A pool-cleaning robot runs on free wheels, and this part shields one of them and carries its stub axle, in chlorinated water and sun; 40,000 of this hand are needed a year. Measured outward from the floor of the body's wheel well, and from the axle's centre line (toward the body's near end, then up), three bosses for 4.2 mm screws end at 10 mm, at (45, 38), (47, -17) and (-50, -10) mm, in an arched well of 84.2 mm radius whose gap should stay small because the shell is under suction. The axle's M8 stud has a collar that seats at 21.5 mm, the wheel is 152 mm across and fills 26 to 58 mm, its worst load is 125 N upward at 42 mm, and toward the near end the body's flank curves away to between 16 and 22 mm behind the well's floor, which must be covered.

The part must hold an axle well clear of a flat floor and close an arch. I make it one ASA moulding, since it sits in the sun, and draft every wall along the axle, except in the four short holes, so that a two-plate mould will do.

The cowl's outer radius is 84 mm, 0.2 less than the well, and its inner radius of 81 leaves 5 mm round the tyre. A wing carries it back to the body's curved flank. The back plate is 2.6 mm thick, with raised pads over the three bosses.

A hollow cone lifts the axle's seat to 21.5 mm and leaves room behind for the nut. Where its bore ends, the cone is 29.7 mm outside and 24 inside. The load acts 24 mm further out, so 125 × 24 / 1,475 mm³ gives 2 MPa there. The flat plate round the cone's foot is stressed more and is to be tested. The seat is 3.5 mm thick. Below the axle the cowl is cut away, and near the body's end its edge slopes back.

The part in build123d (millimetres):

```python
"""Wheel guard, drawn where it sits on the robot: X outward from the robot's middle, Y toward the near end, Z up from the pool's floor.

The floor of the wheel well is at X = 124, and the axle at Y = 100, Z = 76. The tub is the body's lower shell, and the dome its upper one."""

import math
from functools import cache
from build123d import *

DRAFT = 0.6  # degrees, on the walls of cowl and wing
SEAM_Z, BELLY_Z = 142, 23  # above the floor
EGG_W, EGG_L, EGG_H = 159, 240, 171  # half axes of the dome
EGG_Z = 125  # height of its centre
PLAN_POWER, CROWN_POWER = 2.35, 2.05  # how full it is, from above and from the side
WHEEL_Y = 100
TYRE_R = 76
GUARD_X, GUARD_R, GUARD_BOTTOM = 170, 84, 45
WELL_X = 124
GUARD_SCREWS = [(145, 114), (147, 59), (50, 66)]  # y, z
GUARD_T, GUARD_SEAT_X = 2.6, 134
AXLE_SEAT_X, AXLE_SEAT_T = 145.5, 3.5


def slope(angle):
    return math.tan(math.radians(angle))


def turned(*profile, at=Plane.XY):
    """A profile of (radius, height) points, revolved."""
    with BuildPart() as part:
        with BuildSketch(Plane.XZ):
            Polygon(*profile, align=None)
        revolve(axis=Axis.Z)
    return at.location * part.part


def post(origin, way, d, length, draft=DRAFT):
    """A round boss or core pin, d across at its origin; it narrows along its way."""
    at = Plane(origin, z_dir=way)
    return Solid.make_cone(d / 2, d / 2 - length * slope(draft), length, at) if draft else Solid.make_cylinder(d / 2, length, at)


def slab(x0, x1, y0, y1, z0, z1):
    return Solid.make_box(x1 - x0, y1 - y0, z1 - z0, Plane((x0, y0, z0)))


def closed_curve(points):
    """A smooth ring through an even number of points, in two halves."""
    p, half = [Vector(point) for point in points] * 2, len(points) // 2
    ways = [(p[k + 1] - p[k - 1]) * (2 / 3) - (p[k + 2] - p[k - 2]) / 12 for k in (0, half)]
    return Wire([Edge.make_spline(p[k : k + half + 1], ways[::turn], parameters=list(range(half + 1)), scale=False) for k, turn in ((0, 1), (half, -1))])


def oval(z, half_w, half_l, power):
    turns = [2 * math.pi * k / 32 for k in range(32)]
    radii = [(abs(math.cos(t)) ** power + abs(math.sin(t)) ** power) ** (-1 / power) for t in turns]
    return closed_curve([(half_w * r * math.cos(t), half_l * r * math.sin(t), z) for r, t in zip(radii, turns)])


def egg_row(z, inset=0):
    size = (1 - ((z - EGG_Z) / (EGG_H - inset)) ** CROWN_POWER) ** (1 / CROWN_POWER)
    return z, (EGG_W - inset) * size, (EGG_L - inset) * size, PLAN_POWER


def hull_row(z, inset=0):
    """The tub's section: nearly upright under the seam, then tucked in to the belly, squarer as it goes down."""
    _, half_w, half_l, power = egg_row(SEAM_Z)
    depth = SEAM_Z - BELLY_Z
    f = max(SEAM_Z - z, 0) / depth
    half_w -= 0.075 * (SEAM_Z - z) + 12 * f**10 + inset * math.hypot(1, 0.075 + 120 * f**9 / depth)
    half_l -= 0.03 * (SEAM_Z - z) + 61 * f**4.6 + inset * math.hypot(1, 0.03 + 61 * 4.6 * f**3.6 / depth)
    return z, half_w, half_l, power - 0.12 * f + 1.5 * f**4.6


@cache
def hull(inset):
    low, high = BELLY_Z + max(inset, 0), SEAM_Z + 2
    return Solid.make_loft([oval(*hull_row(low + (high - low) * (k / 13) ** 1.4, inset)) for k in range(14)])


def arch(y, radius, x0, x1, draft, bottom=0):
    """An arch over an axle with straight legs, from x0 to x1; a positive draft narrows it toward x1."""
    with BuildPart() as part:
        with BuildSketch(Plane.YZ.offset(x0)):
            with BuildLine():
                ThreePointArc((y + radius, TYRE_R), (y, TYRE_R + radius), (y - radius, TYRE_R))
                Polyline((y - radius, TYRE_R), (y - radius, bottom), (y + radius, bottom), (y + radius, TYRE_R))
            make_face()
        extrude(amount=abs(x1 - x0), dir=(math.copysign(1, x1 - x0), 0, 0), taper=draft)
    return part.part


@cache
def make_guard():
    """The guard at +X, +Y: a cowl on a back plate, which carries the axle."""
    back, inside = WELL_X, GUARD_R - 3
    with BuildPart() as guard:
        add(arch(WHEEL_Y, GUARD_R, back, GUARD_X, DRAFT))
        add(arch(WHEEL_Y, inside, back + GUARD_T, GUARD_X + 1, -DRAFT, -5), mode=Mode.SUBTRACT)
        wing = arch(WHEEL_Y, GUARD_R, back, 90, DRAFT) - arch(WHEEL_Y, inside, back, 89, -DRAFT, -5)
        add((wing & slab(80, back, WHEEL_Y, 200, GUARD_BOTTOM, SEAM_Z - 2)) - hull(-0.4))  # the cowl runs on to the tub's corner
        with BuildSketch(Plane.XZ):
            Polygon((80, GUARD_BOTTOM + 1), (back + 1.3, GUARD_BOTTOM), (180, GUARD_BOTTOM + 2), (180, -10), (80, -10), align=None)
        extrude(amount=-200, mode=Mode.SUBTRACT)
        with BuildSketch(Plane.XZ.offset(-WHEEL_Y)):
            with BuildLine():
                Spline((back + 2.8, GUARD_BOTTOM - 1), (148, 72), (163, 98), (GUARD_X + 0.5, 128))
                Polyline((GUARD_X + 0.5, 128), (180, 128), (180, GUARD_BOTTOM - 1), (back + 2.8, GUARD_BOTTOM - 1))
            make_face()
        extrude(amount=-100, mode=Mode.SUBTRACT)
        axle = Plane((0, WHEEL_Y, TYRE_R), z_dir=(1, 0, 0))
        add(turned((0, back + 1), (19, back + 1), (14, AXLE_SEAT_X), (0, AXLE_SEAT_X), at=axle))
        add(turned((0, back - 1), (16.4, back - 1), (12, AXLE_SEAT_X - AXLE_SEAT_T), (4.15, AXLE_SEAT_X - AXLE_SEAT_T), (4.15, 150), (0, 150), at=axle), mode=Mode.SUBTRACT)
        with BuildSketch(Plane.YZ.offset(back + 1)):  # pads over the tub's bosses
            with Locations(*GUARD_SCREWS):
                RectangleRounded(18, 18, 3)
        extrude(amount=GUARD_SEAT_X + GUARD_T - back - 1, taper=3)
        with BuildSketch(Plane.YZ.offset(back)):
            with Locations(*GUARD_SCREWS):
                RectangleRounded(13, 13, 1.5)
        extrude(amount=GUARD_SEAT_X - back, taper=3, mode=Mode.SUBTRACT)
        add([post((back, y, z), (1, 0, 0), 4.6, 20, 0) for y, z in GUARD_SCREWS], mode=Mode.SUBTRACT)
    return guard.part


result = make_guard()
```
